The cargo box of our drone has a push-in cap at each end, held by two clips that open by hand. You design the clip, 80 a year; top and bottom ones are the same.

Take the lower one, with distances from the box's middle: y toward the cap, z up. The clip is bonded into a shallow seat in the cap's outside, 90.8 mm wide and 1.4 mm deep, from y = 131 to 132.4 and z = -81 to -70.6. From (131, -81) the box's skin slopes at 45 degrees to (118, -94), then runs level inward. A slot 97 mm long pierces that 1.4 mm skin; its outer edge is at y = 109.25.

The box stands on the ground at z = -100, and the clip must open there too. A sliding 2.5 kg load can push the cap outward with 25 N, shared by two clips, and that must not open them.

The clip is one bent strip, 1.4 mm thick and 90 mm wide, that follows the skin at a 0.3 mm gap. PA12 stands repeated bending, and sintering needs no tool. It is printed on end, so the profile lies in the layers and bending doesn't pull them apart.

The top 10 mm lies in the cap's seat for the bond. The strip then runs down the slope and under the floor to a hook 2.8 mm high, which reaches 2.5 mm past the skin's underside. To open, the hook drops that far. The strip's lowest face is at z = -95.7, so 4.3 mm is free above the ground.

That is room for the hook but not for a finger, and the strip alone has nothing to grip: it lies 0.3 mm off the skin, and its free end is 28 mm in from the cap's face. So a tab 2.5 mm thick runs across its full width, from the foot of the slope out and up to y = 150, where its underside is at z = -81, 19 mm above the ground. Fingers under the tab push it up, and that levers the hook down. The other hand presses the upper clip's tab down, so the two pushes cancel and the box stays put.

The tab stiffens the foot, so it is mostly some 9 mm of the slope that bends, about 20 mm from the hook. The strain is 0.7 x 2.5 / (20 x 9) = 1 % on average and about 1.2 % at most, both when the tab opens the clip and when the hook snaps in, safe for nylon. The corner between tab and slope has a 0.5 mm radius, because the strip bends most there in opening. With nylon's modulus of 1700 MPa, the bend takes 17 x 90 x 1.4² / 6 = 500 N mm. Fingers near the tab's end, 16 mm further out, push with about 30 N, and the tab is wide enough for four to share that.

The hook's face leans 27 degrees, which sets it square to the line from the clip's root. A push on the cap therefore pulls along that line and doesn't lift the hook out. The hook's back slopes, so it snaps in when the cap is pushed home.

CAD program (CadQuery, mm):

```python
"""Cap clip. As it lies under the box. The hook's face is square to the line from the clip's root, so a push on the cap doesn't lift it. Fingers push its tab toward the box's middle to open it."""

import math
import cadquery as cq

BOX_HALF_H = 100
BOX_END = 131
BOX_BEVEL_FROM = 112
CAP_T = 1.4
CAP_HALF_H = BOX_HALF_H - (BOX_END - BOX_BEVEL_FROM)
SLOT_Y = 106
SLOT_W = 6.5
CLIP_W = 90
CLIP_GAP = 0.3
CLIP_HOOK = 2.8
CLIP_FACE = 27
CLIP_SEAT = 10
REBATE_H = 6
CLIP_TAB = (150, -81)  # lower edge of the finger tab's end
CLIP_TAB_H = 2.8  # measured upright; the tab is 2.5 thick
CLIP_TAB_ROOT = 5.2  # the tab's top leaves the slope so far out and up from its foot
CLIP_TAB_R = 0.5

edge, floor, face, gap = SLOT_Y + SLOT_W / 2, REBATE_H - BOX_HALF_H - CLIP_GAP, BOX_END + CAP_T, CLIP_GAP * math.tan(math.radians(22.5))
knee, crest = BOX_BEVEL_FROM + REBATE_H, edge + 0.1 - CLIP_HOOK * math.tan(math.radians(CLIP_FACE))
root = (knee + 0.7 + CLIP_TAB_ROOT, floor - CAP_T + CLIP_TAB_ROOT)

clip = (
    cq.Workplane("YZ")
    .polyline([
        (BOX_END, CLIP_SEAT - CAP_HALF_H), (BOX_END, -CAP_HALF_H - CLIP_GAP - gap), (knee + gap, floor), (edge + 0.1, floor),
        (crest, floor + CLIP_HOOK), (crest - 0.8, floor + CLIP_HOOK), (edge - 5, floor - CAP_T), (knee + 0.7, floor - CAP_T),
        CLIP_TAB, (CLIP_TAB[0], CLIP_TAB[1] + CLIP_TAB_H), root,
        (face, -CAP_HALF_H - 1), (face, CLIP_SEAT - CAP_HALF_H),
    ])
    .close()
    .extrude(CLIP_W / 2, both=True)
    .edges("|X")
    .edges(cq.selectors.NearestToPointSelector((0, *root)))
    .fillet(CLIP_TAB_R)  # the strip bends most beside the tab
)

result = clip
```
